At the front of a delivery robot a level plate ties the two side plates together and carries the bumper. Measure from the centre line at the rear bolts. The side plates' inner faces are 200 mm to each side; each takes two M8 bolts, at 0 and 28 mm ahead, and ends 41 ahead. Two bumper mounts lie under the plate, with their tops 18 mm above the bolts. Each takes four M5 screws, 151 and 183 mm from the centre line, 25 and 71 ahead, and has a shoulder that bears on the plate's front edge 81 mm ahead. A 0.4 kg power bank, 166 × 78 mm, rests on top. The bumper can push rearward with 450 N, 317 mm off the centre line. It isn't a step. One is made a year.

The push comes in along the plate's own plane, where even thin sheet is stiff, so I use 3 mm S235, laser-cut and folded. Two ears 34 mm deep and 55 long turn down against the side plates and take their bolts.

The load acts outside both side plates, so the nearer one gets 450 × 517 / 400 = 582 N and the other pulls back with 132 N. In its plane the plate sees at most 450 N × 117 mm = 53 N m. Even over the 55 mm length of an ear that is only 35 MPa.

Ahead of the ears the plate runs on to 95 mm overall, so that the mounts' shoulders meet its edge, which takes a straight push off their screws. There it is 386 mm wide, just inside the bends, which leaves the folds free at their ends. The power bank lies flat on top. The finished plate is painted black.

The part in CadQuery (millimetres):

```python
"""Footplate. Lies upside down, as it is folded, with y = 0 at its rear edge."""

import cadquery as cq

SIDES = (1, -1)  # left, right
CLEAR = {2.5: 2.9, 3: 3.4, 4: 4.5, 5: 5.5, 6: 6.6, 8: 9}
BUMPER_Y = -275
BUMPER_T = 3
BUMPER_TRAVEL = 8
MOUNT_X = 167
MOUNT_SHOULDER = 12
CARRIER_T = 3
CARRIER_BOSS = 9
RAIL = (300, 25, 50, 3)
CARRIER_Y = BUMPER_Y + BUMPER_T + RAIL[3]
MOUNT_Y = CARRIER_Y + CARRIER_T + CARRIER_BOSS + BUMPER_TRAVEL
MOUNT_SCREWS = [(a * 16, y) for y in (22, 68) for a in SIDES]
FOOT_T, FOOT_TOP, FOOT_Y, FOOT_DROP, FOOT_FLANGE = 3, 93, (MOUNT_Y + MOUNT_SHOULDER, -142), 34, 55
FOOT_BOLTS = ((-184, 72), (-156, 72))
PLATE_X = 200


def channel(width, height, thick, bend, length):
    """A folded U, open upwards, whose back lies on z = 0."""
    outer = (
        cq.Workplane("XY", origin=(0, -length, 0))
        .box(width, length, height, centered=(True, False, False))
        .edges("|Y and <Z")
        .fillet(bend + thick)
    )
    inner = (
        cq.Workplane("XY", origin=(0, -length, thick))
        .box(width - 2 * thick, length, height - thick, centered=(True, False, False))
        .edges("|Y and <Z")
        .fillet(bend)
    )
    return outer.cut(inner)


FOOT_HOLES = [(s * MOUNT_X + x, MOUNT_Y + y) for s in SIDES for x, y in MOUNT_SCREWS]
FOOT_LEN, FOOT_RELIEF = FOOT_Y[1] - FOOT_Y[0], PLATE_X - 2 * FOOT_T - 1


def foot_tread():
    return (
        cq.Workplane("XY", origin=(0, -FOOT_LEN, 0))
        .box(2 * FOOT_RELIEF, FOOT_LEN - 1, FOOT_T, centered=(True, False, False))
        .edges("|Z and <Y")
        .fillet(4)
    )


mount_holes = (
    cq.Workplane("XY")
    .pushPoints([(x, y - FOOT_Y[1]) for x, y in FOOT_HOLES])
    .circle(CLEAR[5] / 2)
    .extrude(FOOT_T)
)
bolt_holes = (
    cq.Workplane("YZ")
    .pushPoints([(y - FOOT_Y[1], FOOT_TOP - z) for y, z in FOOT_BOLTS])
    .circle(CLEAR[8] / 2)
    .extrude(PLATE_X, both=True)
)

result = (
    channel(2 * PLATE_X, FOOT_DROP, FOOT_T, FOOT_T, FOOT_FLANGE)
    .union(foot_tread())
    .cut(mount_holes)
    .cut(bolt_holes)
)
```
